- The plug end of a removable drone arm; 600 a year for arms with an anticlockwise rotor.
- Datum: the joint face, x = 0, with x outward.
- Socket: bore 36 mm H8, 37.5 mm deep. Two pins reach in to a radius of 16.3 mm at x = -16: 3 mm at the top, 2 mm at 120° anticlockwise seen from outside. The 3 mm pin alone sets the arm's roll.
- Arm: aluminium tube, 31.6 mm bore.
- Collar: slides on the arm, pulls inward on the spigot, and has an M42 x 1.5 internal thread that must pass over it.
- Connector carrier: disc of 33.9 x 1.5 mm with a 3 mm tab at the bottom, at x = -35. Three 3 mm leads pass through.
- Load: 27 N upward at x = 253.
- Rain must not get past the fit.

Fit, flange and tail share one axis, so one piece is turned from 6061-T6 and anodised.

The pilot is 35.95 mm, 35 mm long. The flange is 40 x 2.5 mm: an M42 x 1.5 nut has a 40.4 mm bore, so the collar still slides over it. The tail is 31.4 mm, which leaves 0.1 mm a side for adhesive in the tube, with two M2.5 holes at its sides, where upward thrust bends it least.

The keyway for the 3 mm pin is 3.05 mm wide. The one for the 2 mm pin is 2.5 mm: free on its own pin, too narrow for the key. Both end before the seal groove. A third, short one takes the carrier's tab.

The groove, 33.5 mm across and 2.1 wide, squeezes a 1.5 mm O-ring by 17 %. Its wall is 1.25 mm, and 7.1 N m on 984 mm³ gives only 7 MPa. The bore steps down from 34 to 26 mm, to save mass where the outside allows.

CAD program (build123d, mm):

```python
"""Spigot CCW. Here x counts from the drone's centre, so the joint face lies at x = 247."""

from build123d import *

GLUE = 0.1  # bond line
LEAD = 0.5  # lead-in chamfer
JOINT_R = 247
SOCKET_BORE, PILOT_PLAY = 36, 0.05  # H8/f7
PILOT_START = 212
FLANGE_D, FLANGE_T = 40, 2.5
ARM_ROOT = JOINT_R + FLANGE_T
ARM_D, ARM_WALL = 33, 0.7
TAIL_D, TAIL_END = ARM_D - 2 * (ARM_WALL + GLUE), 273
SPIGOT_BORES = [(33, 235), (31, 246), (29, 263), (26, TAIL_END)]  # diameter, and where it ends
ARM_SCREW_R, ARM_SCREW_ANGLES = 267, (90, 270)
SEAL_R = 238.5
SEAL_BORE = 33.5
SEAL_GROOVE_W = 2.1
KEY_R = 231
KEY_L = 6
KEY_PLAY = 0.05
KEY_D, CODE_D, CODE_ANGLE = 3, 2, 120
CODE_PLAY = 0.5  # the key alone sets the arm's roll; the coding pin runs free, in a way too narrow for the key
CARRIER_SEAT = 34
CARRIER_T = 1.5


def outline(points, plane=Plane.XZ):
    """The half section of a round piece."""
    with BuildSketch(plane) as sketch:
        with BuildLine():
            Polyline(*points, close=True)
        make_face()
    return sketch.sketch


def on_tube(x, angle, radius):
    """A place on a tube along X, facing out, at an angle from the top."""
    return Rot(angle, 0, 0) * Pos(x, 0, radius)


PILOT_D = SOCKET_BORE - PILOT_PLAY
SPIGOT_OUTSIDE = [(PILOT_START, PILOT_D / 2 - LEAD), (PILOT_START + 2 * LEAD, PILOT_D / 2), (SEAL_R - SEAL_GROOVE_W / 2, PILOT_D / 2), (SEAL_R - SEAL_GROOVE_W / 2, SEAL_BORE / 2),
                  (SEAL_R + SEAL_GROOVE_W / 2, SEAL_BORE / 2), (SEAL_R + SEAL_GROOVE_W / 2, PILOT_D / 2), (JOINT_R, PILOT_D / 2), (JOINT_R, FLANGE_D / 2),
                  (ARM_ROOT, FLANGE_D / 2), (ARM_ROOT, TAIL_D / 2), (TAIL_END - 2 * LEAD, TAIL_D / 2), (TAIL_END, TAIL_D / 2 - LEAD)]
SPIGOT_INSIDE = [(PILOT_START, CARRIER_SEAT / 2), (PILOT_START + CARRIER_T, CARRIER_SEAT / 2)]
for bore, end in SPIGOT_BORES:
    SPIGOT_INSIDE += [(SPIGOT_INSIDE[-1][0], bore / 2), (end, bore / 2)]
KEYWAYS = [(KEY_D + KEY_PLAY, 0, KEY_R + LEAD), (CODE_D + CODE_PLAY, CODE_ANGLE, KEY_R + LEAD), (KEY_D + KEY_PLAY, 180, PILOT_START + CARRIER_T)]

with BuildPart() as spigot:
    revolve(outline(SPIGOT_OUTSIDE + SPIGOT_INSIDE[::-1], Plane.XY), Axis.X)
    with Locations(*[on_tube(ARM_SCREW_R, angle, TAIL_D / 2) for angle in ARM_SCREW_ANGLES]):
        Hole(2.5 / 2, 6)
    for width, angle, end in KEYWAYS:
        with BuildSketch(Plane(on_tube(PILOT_START, angle, PILOT_D / 2))):
            SlotCenterToCenter(2 * (end - PILOT_START), width)
        extrude(amount=-KEY_L, mode=Mode.SUBTRACT)

result = spigot.part
```
